Each steered front wheel of a small mower turns on an upright spindle, carried by two 15 x 28 x 7 ball bearings with a 15 x 25 x 5 shaft seal between them. They need a housing that fits into the moulded steering head of a glass-filled polypropylene chassis. Two per mower, 6,000 a year.

Datum: the head's lower face, z up. The head has two seats, 33 mm bore from z = 0 to 10 and 32 mm from z = 16 to 26, and the part goes in from below. The bearings lie at z = -1 to 6 and 19 to 26. The spindle's flange turns at z = -3.

The wheel pushes up with as much as 193 N. On a side slope it can also push 116 N sideways at the ground, 134 mm below the datum. Water splashes up from below.

Bearings pressed straight into polypropylene would loosen as the plastic creeps, so a turned aluminium sleeve holds them and spreads their load. The side push of 116 N, 136 mm below the lower bearing and with 20 mm between bearings, loads the lower one with about 910 N. The middles of the head's seats are only 16 mm apart, so the plastic of the lower one takes about 1.1 kN, or 3.4 MPa over 33 x 10 mm.

A flange 39 mm across and 2 mm thick bears against the head's lower face and takes the upward push. It leaves 1 mm to the spindle's flange. The outside has two diameters, each 0.08 mm over its seat. The upper one passes freely through the lower seat, so the press fit starts only in the last 10 mm. The lower seat is knurled against turning.

Inside, 27.99 mm seats hold the bearings lightly pressed, and the 25 mm bore between gives both a shoulder and takes the seal. The outside is turned and knurled before the seats are bored, so that knurling cannot distort them.

The model, in build123d:

```python
"""Head sleeve. z = 0 is the underside of its flange, 2 mm below the head's lower face; HEAD_BOTTOM is the height of that underside above the ground."""

from build123d import *

WALL = 3.0
HEAD_BOTTOM, HEAD_TOP, LOWER_RACE, RACE_WIDE = 132, 160, 133, 7
SLEEVE_D, SLEEVE_FLANGE, SLEEVE_LAND = (33, 32), 2, 10  # the lower and the upper seat of a bearing sleeve


def stepped(z, steps, edge=0.5, inside=False):
    """The line (radius, z) of a shaft or bore from z through steps (diameter, end), its outer corners chamfered."""
    line, way = [], 1 if inside else -1
    for k, (d, end) in enumerate(steps):
        rises = [min(edge, way * (steps[j][0] - d) / 4) if 0 <= j < len(steps) else edge for j in (k - 1, k + 1)]
        line += [(d / 2 + way * rises[0], z), (d / 2, z + rises[0])] if rises[0] > 0 else [(d / 2, z)]
        line += [(d / 2, end - rises[1]), (d / 2 + way * rises[1], end)] if rises[1] > 0 else [(d / 2, end)]
        z = end
    return line


def section(outside, inside=None):
    """The half section of a turned piece, in the plane through its axis."""
    return Plane.XZ * Face(Wire.make_polygon(outside + (inside[::-1] if inside else [(0, outside[-1][1]), (0, outside[0][1])])))


SLEEVE_LONG = HEAD_TOP - HEAD_BOTTOM
SLEEVE_OUT = stepped(0, [(SLEEVE_D[0] + 2 * WALL, SLEEVE_FLANGE), (SLEEVE_D[0] + 0.08, SLEEVE_FLANGE + SLEEVE_LAND), (SLEEVE_D[1] + 0.08, SLEEVE_LONG)])
SLEEVE_IN = stepped(0, [(27.99, LOWER_RACE + RACE_WIDE - HEAD_BOTTOM), (25, SLEEVE_LONG - RACE_WIDE), (27.99, SLEEVE_LONG)], 0.3, True)  # bearings 6902, pressed in lightly, and the shaft seal between them

with BuildPart() as sleeve:
    revolve(section(SLEEVE_OUT, SLEEVE_IN), Axis.Z)

result = sleeve.part
```
